The last gear of a mini servo is also its output shaft. Heights are in mm from the underside of its lower bearing. That bearing, 5 × 9 × 2.5, stands on a fixed boss, so its outer ring turns; the upper one, 6 × 10 × 2.5, sits in the cover from 7.0, and its inner ring turns. An 11-tooth pinion, module 0.4, +0.6 shift, drives at 11:31 from 8.4 away, between 0.95 and 4.7. Above it, to 6.7, a wheel 10.16 across shares its axis. A split sensor post, 3 across with flats 1.5 apart, rises on the centre to 3.85. A 2 × 6 stop pin must stand out sideways at 5.55, to radius 6.35. The cover's top is at 10.5; above it goes a horn with a 25-tooth, 5.9 spline and an M3 screw. Stall gives 0.88 N m and 88 N sideways. Build 50,000 a year.

One piece has to hold gear teeth, a fine spline, a blind slot and a screw hole. Metal injection moulding forms the last three together. The 31 gear teeth are then hobbed, and the 16MnCr5 is hardened for a tooth load of 0.88 / 0.0062 = 142 N.

The lower bearing fits inside the gear, which saves height and leaves 0.96 mm under the tooth roots. Its recess is ground to 9.01 mm and the upper journal to 5.99. Both slip on the turning rings, so assembly does not press through the balls.

The neck is 6.4 mm, clearing the neighbouring wheel by 0.12. The stop pin's hole is 3.35 mm deep for a 2.85 mm seat, so the pin can be pressed to height whatever its exact length.

The sensor slot is 1.43 mm wide, and the post must spring into it, which removes play. At the spline root, 4.95 mm round a 3 mm thread, torsion is about 43 MPa.

CAD program (FreeCAD, mm):

```python
"""Output gear."""

import FreeCAD as App
import Part
from FreeCAD import Vector
from math import acos, cos, pi, radians, sin, tan

Z_DECK = 14.6
HEIGHT = 29.2
WALL = 1.0
PLAY, END_PLAY = 0.05, 0.2  # small steps in height, and twice the gap under the upper bearing
LEAD_IN = 0.2


class Teeth:
    """Involute spur teeth. tip_d is the diameter over the tips; thinning comes off each tooth, for backlash."""

    def __init__(self, module, count, shift, tip_d, thinning, pressure_angle=20):
        self.module = module
        self.count = count
        self.shift = shift
        self.tip_d = tip_d
        self.thinning = thinning
        self.pressure_angle = pressure_angle

    @property
    def pitch_d(self):
        return self.module * self.count

    @property
    def root_d(self):
        return self.module * (self.count - 2.5 + 2 * self.shift)


OUTPUT_WHEEL = Teeth(0.4, 31, -0.6, 12.7, 0.01)
SPLINE = Teeth(0.22, 25, 0, 5.9, 0.015, 30)
FIRST_FACE = 1.0
SECOND_FACE = 1.2
OUTPUT_FACE = 3.4
PRESS = 0.02
SLIP_PLAY = 0.01
BUSH_L = 1.6
GEAR_GAP = 0.3
Z_LOWER_BUSH = Z_DECK + 0.6
Z_FIRST = Z_LOWER_BUSH + BUSH_L + PLAY
Z_SECOND = Z_FIRST + FIRST_FACE + GEAR_GAP
Z_THIRD = Z_SECOND + SECOND_FACE + GEAR_GAP
Z_OUTPUT_WHEEL = Z_THIRD + PLAY
Z_TIP, SPLINE_CHAMFER = 32.5, 0.5
SPLINE_L = 3.6
HORN_THREAD, HORN_PITCH, HORN_THREAD_L, HORN_DRILL_L, HORN_SINK_D = 3, 0.5, 5, 6, 3.5  # M3 for the horn's screw
UPPER_BORE = 6
UPPER_W = 2.5
LOWER_OD = 9
LOWER_W = 2.5
RING_T, RING_RELIEF = 0.4, 0.25  # wall of a bearing's ring, and the room that keeps the other ring free
RECESS_D, JOURNAL_D = LOWER_OD + SLIP_PLAY, UPPER_BORE - SLIP_PLAY
SKIRT_D, SKIRT_L, NECK_D = 10.4, 1.0, 6.4
SLOT_L, SLOT_W, SLOT_R, SLOT_DEPTH, SLOT_LEAD_IN = 3.2, 1.43, 0.2, 1.3, 0.3  # in line with the stop pin; springs the potentiometer's split post
STOP_PIN_D = 2
STOP_PIN_SEAT = 2.85
STOP_HOLE_L = STOP_PIN_SEAT + 0.5  # room under the pin for its length's tolerance and the reamer's lead
Z_OUTPUT = Z_OUTPUT_WHEEL - SKIRT_L
Z_UPPER_BEARING = HEIGHT - WALL - UPPER_W
Z_STOP_PIN = Z_OUTPUT_WHEEL + OUTPUT_FACE + STOP_PIN_D / 2 + 0.15


def revolved(points, x=0):
    """A round body about an upright axis at x, from the (diameter, z) pairs of its section."""
    section = [Vector(x - d / 2, 0, z) for d, z in points]
    face = Part.Face(Part.makePolygon(section + section[:1]))
    return face.revolve(Vector(x, 0, 0), Vector(0, 0, 1), 360)


def tooth_gaps(teeth, z, length, thinner=0, deeper=0):
    """The involute gaps between the teeth, hobbed in the wheel and moulded in the spline, with round roots; a tooth is left on +X."""
    angle = radians(teeth.pressure_angle)
    base_r, root_r, outer_r = teeth.pitch_d / 2 * cos(angle), teeth.root_d / 2 - deeper, teeth.tip_d / 2 + 0.02
    thickness = teeth.module * (pi / 2 + 2 * teeth.shift * tan(angle)) - teeth.thinning - thinner
    foot_r = root_r + 0.2 * teeth.module
    start_r = max(foot_r, base_r)

    def on_flank(r):
        roll = acos(min(base_r / r, 1))
        half_gap = pi / teeth.count - thickness / teeth.pitch_d - tan(angle) + angle + tan(roll) - roll
        return Vector(r * cos(half_gap), r * sin(half_gap), z)

    foot, flank = on_flank(foot_r), [on_flank(start_r + (outer_r - start_r) * k / 4) for k in range(5)]
    side = []
    if start_r > foot_r:
        side.append(Part.makeLine(foot, flank[0]))
    curve = Part.BSplineCurve()
    curve.interpolate(flank)
    side.append(curve.toShape())
    side.append(Part.makeLine(flank[-1], Vector(outer_r + 0.1, 0, z)))
    other_side = [edge.mirror(Vector(0, 0, 0), Vector(0, 1, 0)) for edge in side]
    root = Part.Arc(foot, Vector(root_r, 0, z), Vector(foot.x, -foot.y, z)).toShape()
    gap = Part.Face(Part.Wire([root] + other_side + side[::-1])).extrude(Vector(0, 0, length))
    return [gap.rotated(Vector(0, 0, 0), Vector(0, 0, 1), (2 * k + 1) * 180 / teeth.count) for k in range(teeth.count)]


OUTPUT_L = Z_TIP - Z_OUTPUT
WHEEL_TOP = SKIRT_L + OUTPUT_FACE
JOURNAL_FOOT = Z_UPPER_BEARING - END_PLAY / 2 - Z_OUTPUT
JOURNAL_TOP = Z_UPPER_BEARING + UPPER_W - Z_OUTPUT
RELIEF_D = LOWER_OD - 2.5 * RING_T
SLOT_FOOT = LOWER_W + RING_RELIEF


def output_blank(stock=0):
    """The output gear as moulded, with its spline, slot and core hole. stock: what is left a side on the two bearing seats."""
    recess_d, journal_d, core_d = RECESS_D - 2 * stock, JOURNAL_D + 2 * stock, HORN_THREAD - HORN_PITCH
    rim_d = OUTPUT_WHEEL.tip_d
    blank = revolved([
        (0, SLOT_FOOT), (RELIEF_D, SLOT_FOOT), (RELIEF_D, LOWER_W), (recess_d, LOWER_W), (recess_d, LEAD_IN + stock), (RECESS_D + 2 * LEAD_IN, 0),
        (SKIRT_D, 0), (SKIRT_D, SKIRT_L), (rim_d, SKIRT_L), (rim_d, WHEEL_TOP - LEAD_IN), (rim_d - 2 * LEAD_IN, WHEEL_TOP),
        (NECK_D, WHEEL_TOP), (NECK_D, JOURNAL_FOOT), (journal_d, JOURNAL_FOOT), (journal_d, JOURNAL_TOP), (SPLINE.tip_d, JOURNAL_TOP + LEAD_IN),
        (SPLINE.tip_d, OUTPUT_L - SPLINE_CHAMFER), (SPLINE.tip_d - 2 * SPLINE_CHAMFER, OUTPUT_L),
        (HORN_SINK_D, OUTPUT_L), (core_d, OUTPUT_L - (HORN_SINK_D - core_d) / 2), (core_d, OUTPUT_L - HORN_DRILL_L),
        (0, OUTPUT_L - HORN_DRILL_L - 0.3 * core_d)])
    blank = blank.cut(tooth_gaps(SPLINE, OUTPUT_L - SPLINE_L, SPLINE_L))
    slot = Part.makeBox(SLOT_L, SLOT_W, SLOT_DEPTH, Vector(-SLOT_L / 2, -SLOT_W / 2, SLOT_FOOT))
    slot = slot.makeFillet(SLOT_R, [e for e in slot.Edges if e.BoundBox.ZLength > SLOT_DEPTH / 2])
    blank = blank.cut(slot)
    mouth = [e for e in blank.Edges
             if all(abs(v.Z - SLOT_FOOT) < 1e-5 and Vector(v.X, v.Y, 0).Length < RELIEF_D / 3 for v in e.Vertexes)]
    return blank.makeChamfer(SLOT_LEAD_IN, mouth)


gear = output_blank()
gear = gear.cut(tooth_gaps(OUTPUT_WHEEL, SKIRT_L, OUTPUT_FACE))
gear = gear.cut(Part.makeCylinder(HORN_THREAD / 2, HORN_THREAD_L, Vector(0, 0, OUTPUT_L - HORN_THREAD_L)))
# the stop pin's hole, from its floor out through the neck
gear = gear.cut(Part.makeCylinder((STOP_PIN_D - PRESS) / 2, NECK_D,
                                  Vector(STOP_HOLE_L - NECK_D / 2, 0, Z_STOP_PIN - Z_OUTPUT), Vector(-1, 0, 0)))

result = gear
Part.show(result)
```
